Closing the drive end of a linear axis, 110 mm wide and 49.5 mm high, this block holds the screw's thrust bearings and the customer's motor. From the bed and mid-plane, the screw lies 25 mm up. Two bearings, 32 × 10 mm each, take 7 kN either way; a spacer and shaft nut need 12 mm in front of them, with the nut's locking screws 6.3 mm ahead of the bearings. The motor housing has a 40 mm pilot and four M6 screws on 46 × 24 mm. The body offers M4 threads at ±47, 4 and 46 up, and 4 mm pins at ±45.5, 10.5 up; its cover has M4 threads at ±20, 46 up, and rests on pins at ±7, 45 up. Before fixing, the block must shift 0.25 mm to meet the screw. Strip-turning units, 17 mm wide at ±33 and reaching 22.5 mm from the body, leave downwards; two M4 countersunk screws hold each from the side, 7 mm from the body, 15.75 and 32.75 up. Their strips run with the top face 46.5 up, under 2 mm felt pads. Bumper stems, 5 mm, sit at ±20, 38 up. 1,000 a year.

Bearing seat, thread and motor pilot must share one axis, so they are cut in one set-up from the front, in 6061-T6. A thousand a year does not pay for a casting die, and these faces would be machined anyway.

The length adds up along the shaft: 3 mm shoulder, 20 of bearings, 12 of spacer and nut, 0.5 clearance and 2.5 of pilot make 38, of which 2 are a raised pad for the motor. The shoulder sees 7,000 / (π × 32 × 3) = 23 MPa of shear from the thrust. An M36 × 1.5 thread in front takes the ring that clamps the bearings.

Holes for the screws and the body's pins are 4.5 mm for 4 mm, which gives the 0.25 mm shift. Two pockets, 17.5 wide and 23 deep, are open underneath for the strip units.

The underside stands 0.5 mm above the bed, so only the body rests on it. An M4 hole from below reaches the shaft nut's locking screws until the clamping ring goes in; the ring then covers them, and a screw in the same hole locks it.

CAD program (CadQuery, mm):

```python
"""Drive block."""

import cadquery as cq

WIDTH = 110
HEIGHT = 49.5
CORNER_R = 2
AXIS_Z = 25
CORE = {3: 2.5, 4: 3.3, 5: 4.2, 6: 5}  # tap drills
CLEAR = {3: 3.4, 4: 4.5, 6: 6.6}
SINK = {3: 6.8, 4: 9}  # countersinks for ISO 10642
PITCH = {3: 0.5, 4: 0.7, 5: 0.8, 6: 1}
LEAD_IN = 0.4
POCKET_R = 3.2  # milled inside corners
PIN_TIGHT = 0.02  # holes that hold an m6 pin are reamed this much under size
PORT_X = 47
PORT_Z = (4, 46)
DOWEL_D = 4
DOWEL_IN = 7
DOWEL_X = 45.5
DOWEL_Z = 10.5
COVER_T = 2.5
COVER_PORT_X = 20
COVER_DOWEL_X = 7
DRIVE_L = 36
BLOCK_Z = 0.5  # the underside stands back, so that only the axis's body lies on the machine's bed
PAD_H, PAD_W = 2, 58
PILOT_D, PILOT_DEEP = 40, 2.5  # H7 pilot of the motor bell
MOTOR_HOLES, MOTOR_THREAD = (46, 24), 10  # four M6
NOTCH_W, NOTCH_DEEP = 8, 4  # round the screw heads
SIDE_SCREW_Y = 7
SIDE_SCREW_PITCH = 17
POCKET_X, POCKET_TOP, POCKET_DEEP = (24, 41.5), 48.2, 23
DOWEL_SLIP, DOWEL_HOLE_DEEP = 4.5, 6  # a block floats on its dowels until the ball nut has centred it
FIXED = (12, 32, 10)  # bore, outside and width of a 760201 ball screw bearing
SHOULDER_T, SHOULDER_D = 3, 27  # behind the bearing pair
SPACER_L = 2
GRUB_AT = 4.3  # lock nut's grubs; their key goes in through the hole of the retainer's grub
RETAINER_D = 36
RETAINER_PITCH = 1.5
STRIP_T = 1
STRIP_TOP = 46.5
ROLLER_D = 10
ROLLER_SPAN = 32.5
BUMPER_X = 20
BUMPER_Z = 38
STEM_D = 5
STEM_L = 5
SIDES = (-1, 1)
HALF = WIDTH / 2
STRIP_Z = STRIP_TOP - STRIP_T  # underside of the strip's upper run
LOOP_Z = STRIP_Z - (ROLLER_D + ROLLER_SPAN) / 2  # middle of the strip's loop
PAD_Y = -DRIVE_L - PAD_H
PAIR_Y = -SHOULDER_T - 2 * FIXED[2]  # front of the bearing pair
LOCK_Y = PAIR_Y - SPACER_L  # back of the lock nut
RETAINER_TAP = PAIR_Y - PAD_Y - LEAD_IN - 1.5 * RETAINER_PITCH  # depth of the tap's tip below the pad
GRUB_Y = LOCK_Y - GRUB_AT
PROFILE_PORTS = [(s * PORT_X, z) for s in SIDES for z in PORT_Z]
COVER_PORTS = [(s * COVER_PORT_X, PORT_Z[1]) for s in SIDES]
DOWELS = [(s * DOWEL_X, DOWEL_Z) for s in SIDES]
COVER_DOWELS = [(s * COVER_DOWEL_X, HEIGHT - COVER_T - DOWEL_D / 2) for s in SIDES]
BUMPERS = [(s * BUMPER_X, BUMPER_Z) for s in SIDES]

# The face that meets the axis's body lies at y = 0, the block in front of it.
block = (
    cq.Workplane("XZ", origin=(0, 0, (BLOCK_Z + HEIGHT) / 2))
    .rect(WIDTH, HEIGHT - BLOCK_Z)
    .extrude(DRIVE_L)
    .edges("|Y")
    .fillet(CORNER_R)
)
pad = (
    cq.Workplane("XY", origin=(0, 0, BLOCK_Z))
    .polyline([
        (PAD_W / 2 + PAD_H, -DRIVE_L),
        (-PAD_W / 2 - PAD_H, -DRIVE_L),
        (-PAD_W / 2, PAD_Y),
        (PAD_W / 2, PAD_Y),
    ])
    .close()
    .extrude(HEIGHT - BLOCK_Z)
)

# Room for the six screw heads: open to the nearest edge, and to both edges at the corners.
notch_plane = cq.Workplane("XZ", origin=(0, NOTCH_DEEP - DRIVE_L, 0))
corner_notches = (
    notch_plane
    .pushPoints([
        (s * (PORT_X + NOTCH_W / 2), z)
        for s in SIDES
        for z in (PORT_Z[0] - NOTCH_W / 2, PORT_Z[1] + NOTCH_W / 2)
    ])
    .rect(2 * NOTCH_W, 2 * NOTCH_W)
    .extrude(DRIVE_L)
    .edges("|Y")
    .fillet(NOTCH_W / 2)
)
cover_notches = (
    notch_plane
    .pushPoints([(x, z + NOTCH_W / 2) for x, z in COVER_PORTS])
    .slot2D(2 * NOTCH_W, NOTCH_W, 90)
    .extrude(DRIVE_L)
)

pockets = (
    cq.Workplane("XZ")
    .pushPoints([(s * sum(POCKET_X) / 2, 0) for s in SIDES])
    .rect(POCKET_X[1] - POCKET_X[0], 2 * POCKET_TOP)
    .extrude(POCKET_DEEP)
    .edges("|Y")
    .fillet(POCKET_R)
)

block = block.union(pad).cut(corner_notches).cut(cover_notches).cut(pockets)

# holes in the back
block = (
    block
    .faces(">Y").workplane(origin=(0, 0, 0))
    .pushPoints(PROFILE_PORTS + COVER_PORTS)
    .hole(CLEAR[4], DRIVE_L)
    .faces(">Y").workplane(origin=(0, 0, 0))
    .pushPoints(DOWELS)
    .cskHole(DOWEL_SLIP, DOWEL_SLIP + 2 * LEAD_IN, 90, DOWEL_HOLE_DEEP)
    .faces(">Y").workplane(origin=(0, 0, 0))
    .pushPoints(COVER_DOWELS)
    .cskHole(DOWEL_D - PIN_TIGHT, DOWEL_D + 2 * LEAD_IN, 90, DOWEL_IN + 1)
    .faces(">Y").workplane(origin=(0, 0, 0))
    .pushPoints(BUMPERS)
    .cskHole(STEM_D, STEM_D + 2 * LEAD_IN, 90, STEM_L + 1)
)

# side screws
for side in ("<X", ">X"):
    block = (
        block.faces(side).workplane(origin=(0, -SIDE_SCREW_Y, LOOP_Z))
        .rarray(1, SIDE_SCREW_PITCH, 1, 2)
        .cskHole(CLEAR[4], SINK[4], 90, HALF - POCKET_X[1])
    )

# pilot, retainer thread, bearing seat and shoulder
bore = (
    cq.Workplane("XY", origin=(0, 0, AXIS_Z))
    .polyline([
        (0, PAD_Y),
        (PILOT_D / 2 + LEAD_IN, PAD_Y),
        (PILOT_D / 2, PAD_Y + LEAD_IN),
        (PILOT_D / 2, PAD_Y + PILOT_DEEP),
        (RETAINER_D / 2, PAD_Y + PILOT_DEEP),
        (RETAINER_D / 2, PAD_Y + RETAINER_TAP),
        ((RETAINER_D - RETAINER_PITCH) / 2, PAD_Y + RETAINER_TAP),
        ((RETAINER_D - RETAINER_PITCH) / 2, PAIR_Y - LEAD_IN),
        (FIXED[1] / 2 + LEAD_IN, PAIR_Y - LEAD_IN),
        (FIXED[1] / 2, PAIR_Y),
        (FIXED[1] / 2, -SHOULDER_T),
        (SHOULDER_D / 2, -SHOULDER_T),
        (SHOULDER_D / 2, 0),
        (0, 0),
    ])
    .close()
    .revolve(360, (0, 0), (0, 1))
)
block = block.cut(bore)

# motor threads, drilled three pitches deeper
for d, deep in ((6, MOTOR_THREAD), (CORE[6], MOTOR_THREAD + 3 * PITCH[6])):
    block = (
        block.faces("<Y").workplane(origin=(0, 0, AXIS_Z))
        .rarray(*MOTOR_HOLES, 2, 2)
        .hole(d, deep)
    )

# locking hole
block = (
    block.faces("<Z").workplane(origin=(0, GRUB_Y, 0))
    .hole(4, AXIS_Z - BLOCK_Z)
)

result = block
```
